- 200 a year, for the lift of a driverless car carrier. A scissor arm's roller runs in this part as the lift rises.
- Datum: X from the vehicle's middle; depth from the inner face of the frame rail, which carries the part.
- Roller: 62 mm diameter, 29 mm wide, its near end 10 mm from the rail's face. Its axis lies 40 mm above the floor plate.
- The axis runs from X 650, lift down, to X 394 at full lift. It must be stopped at X 386.
- Loads: up to 5 kN up or down on the roller; 33 kN along the track at the stop.
- A limit switch with an M12 x 1 thread must look along X at the roller's tread, just behind the stop. The roller's end play must not change its gap.
- The frame is welded, so the roller's place varies by a millimetre or two.

A closed channel end can be both guide and stop, so I mill a blind slot into an S355 block of 335 x 80 x 35 mm, which is welded to the rail.

The slot is 63.5 mm wide, which leaves 1.5 mm over the roller. It is 28 mm deep, which leaves 3 mm at the roller's end. Both allow for the welded frame. The lips are 8.25 mm thick; 5 kN spread over 60 mm of lip gives about 115 MPa at the root.

The slot ends at X 355.2, one roller radius beyond the last axis position. Its corners have a 12 mm radius for the cutter, and the flat between them meets the roller. It is open at the other end, where the roller enters.

The M12 x 1 hole runs lengthwise through the 25 mm end wall, 25 mm from the back. There it faces the tread, whatever the end play.

The part in CadQuery (millimetres):

```python
"""Roller track. The left one carries the upper limit switch, which looks at the roller's tread whatever its end play."""

import math
import cadquery as cq

FRAME_Z = 55
FLOOR_T = 20
FLOOR_Z = FRAME_Z + FLOOR_T
STROKE = 600
ARM_L = 1400
PIVOT_X = -730
TRACK = (80, 35)
TRACK_X = (330, 665)
TRACK_SLOT = (63.5, 28)
ROLLER_D = 62
LIFT_END, SLOT_R = STROKE + 10, 12  # past its limit switch the lift meets the blind ends of the four tracks
PLATFORM_Z = 390
LOW_PIN_Z, HIGH_PIN_Z = FLOOR_Z + TRACK[0] / 2, PLATFORM_Z - TRACK[0] / 2
TOP_SWITCH_OUT = 25


def roller_x(lift):
    return PIVOT_X + math.sqrt(ARM_L ** 2 - (HIGH_PIN_Z - LOW_PIN_Z + lift) ** 2)


SLOT_END_X = roller_x(LIFT_END) - ROLLER_D / 2
TRACK_BACK = TRACK[1] - TRACK_SLOT[1]


def track():
    """Lies on its back, open toward +Z."""
    slot = (
        cq.Workplane("XY", origin=(SLOT_END_X, 0, TRACK_BACK))
        .box(TRACK_X[1] - SLOT_END_X, *TRACK_SLOT, centered=(False, True, False))
        .edges("|Z and <X")
        .fillet(SLOT_R)
    )
    return (
        cq.Workplane("XY", origin=(TRACK_X[0], 0, 0))
        .box(TRACK_X[1] - TRACK_X[0], *TRACK, centered=(False, True, False))
        .cut(slot)
    )


result = (
    track()
    .copyWorkplane(cq.Workplane("YZ", origin=(SLOT_END_X, 0, TOP_SWITCH_OUT)))
    .circle(12 / 2)
    .cutBlind(TRACK_X[0] - SLOT_END_X)  # M12 x 1
)
```
